One lens of a stereo camera looks out through a round port, 90 mm across, in the dark plastic front of an outdoor vehicle. The port needs a clear cover, fixed from behind without screws. Its centre is 160 mm left of the middle and 755 mm above the ground. The front is 3 mm polycarbonate, gently curved both ways, and the tool surface it was formed on is available. The lens stands roughly 14 mm behind the front's inner face. Rain, car-wash brushes and stones reach the cover; five a year.

Glue is the only fixing, so the cover must lie against the curved front all round. I form it from clear polycarbonate over the same surface, set further back, which leaves a glue gap of nearly 0.3 mm at the edge toward the vehicle's middle. The cover is set straight back and the front slopes, so the gap narrows to about 0.15 mm at the upper outer corner, but it closes nowhere. A flat pane would touch at some places and gape at others. Polycarbonate also stands up to stones, and expands at the same rate as the front it is glued to. Bare, though, it scratches under car-wash brushes and yellows in the sun, and the camera would see less and less. The sheet is therefore a formable, UV-stable grade with a hard coat on its outer face. Such a coat cracks in a tight bend, but this curve is gentle. Glue holds poorly on it, so the outer face is roughened where the glue goes, and masked over the 90 mm that the lens looks through.

The cover is a square of 106 mm, trimmed straight. That gives a glue land of 8 mm at the narrowest places round the 90 mm port, and more toward the corners. A square is quicker to trim than a disc, and nobody sees its edge.

At 3 mm thick, it leaves about 10 mm to the middle of the lens. Formed sheet bends light slightly, so the camera has to be calibrated with the window in place.

CAD program (FreeCAD, mm):

```python
"""Left camera window, of UV-stable polycarbonate with a hard coat on its outer face, roughened only round the port."""

import FreeCAD as App
import Part
from FreeCAD import Vector

Y = Vector(0, 1, 0)
WALL = 3
BOND = 0.15
FASCIA_BACK = 3.7
FRONT_ROWS = [(240, 8, 42, 300, 0), (300, -2, 35, 300, 0), (400, -11, 30, 300, 0), (500, -6, 38, 300, 0), (570, 6, 54, 300, 0), (620, 42, 74, 300, 0), (690, 54, 86, 300, 0),
              (780, 56, 98, 300, 0), (850, 60, 110, 300, 10), (915, 68, 126, 298, 24), (975, 108, 148, 295, 38), (1020, 165, 182, 288, 48), (1048, 215, 222, 284, 48)]
CAMERA_X = 160
CAMERA_Z = 755
CAMERA_PORT = 90
WINDOW_LAP = 8


def faired(rows, steps=4):
    """Rows at close steps along the fair curve (a cubic B-spline) that the given rows steer."""
    spans = len(rows) - 3
    knots, fine = [0] * 3 + list(range(spans + 1)) + [spans] * 3, []
    for step in range(spans * steps + 1):
        t, k = step / steps, min(step // steps, spans - 1)
        near = list(rows[k:k + 4])
        for level in (1, 2, 3):
            for j in range(3, level - 1, -1):
                share = (t - knots[j + k]) / (knots[j + k + 4 - level] - knots[j + k])
                near[j] = tuple(a + share * (b - a) for a, b in zip(near[j - 1], near[j]))
        fine.append(near[3])
    return fine


def skin(net, outward):
    """A smooth face lofted through evenly spaced sections that a net of points steers."""
    rows = [[Vector(*p) for p in row] for row in zip(*(faired(column, 24) for column in zip(*net)))]
    run = [0]
    for a, b in zip(rows, rows[1:]):
        run.append(run[-1] + sum((q - p).Length for p, q in zip(a, b)))
    count, sections = 2 * len(net), []
    for k in range(count + 1):
        reached = run[-1] * k / count
        i = next((i for i, length in enumerate(run) if length > reached), len(run) - 1)
        share = (reached - run[i - 1]) / (run[i] - run[i - 1])
        poles = [p + (q - p) * share for p, q in zip(rows[i - 1], rows[i])]
        curve = Part.BSplineCurve()
        curve.buildFromPolesMultsKnots(poles, [4] + [1] * (len(poles) - 4) + [4], list(range(len(poles) - 2)), False, 3)
        sections.append(Part.Wire([curve.toShape()]))
    face = Part.makeLoft(sections, False, False, False, 8).Faces[0]
    u0, u1, v0, v1 = face.ParameterRange
    if face.normalAt((u0 + u1) / 2, (v0 + v1) / 2).dot(outward) < 0:
        face.reverse()
    return face


def front_skin():
    net = []
    for z, middle, edge, width, rise in FRONT_ROWS:
        half = [(width + 5, 230, -0.9), (width + 2, edge + 50, -0.5), (width - 4, edge + 14, -0.2), (width - 36, edge - 1, 0), (width - 110, middle + 0.42 * (edge - middle), 0.55),
                (90, middle + 0.06 * (edge - middle), 0.95), (0, middle - 1, 1.02)]
        half = [(x, min(y, 230 + k), z + rise * share) for k, (x, y, share) in enumerate(half)]
        net.append([(-x, y, h) for x, y, h in half] + half[-2::-1])
    return skin(net, -Y)


WINDOW_BACK = FASCIA_BACK + WALL + 2 * BOND
side = 1

half = CAMERA_PORT / 2 + WINDOW_LAP
inner = front_skin().translated(Y * WINDOW_BACK)
outer = inner.makeOffsetShape(WALL, 1e-5).Faces[0]
block = Part.makeBox(2 * half, 300, 2 * half, Vector(side * CAMERA_X - half, -100, CAMERA_Z - half))

# The wall is what lies behind the outer face but not behind the inner one
result = block.common(outer.extrude(Y * 200)).cut(inner.extrude(Y * 200))
Part.show(result)
```
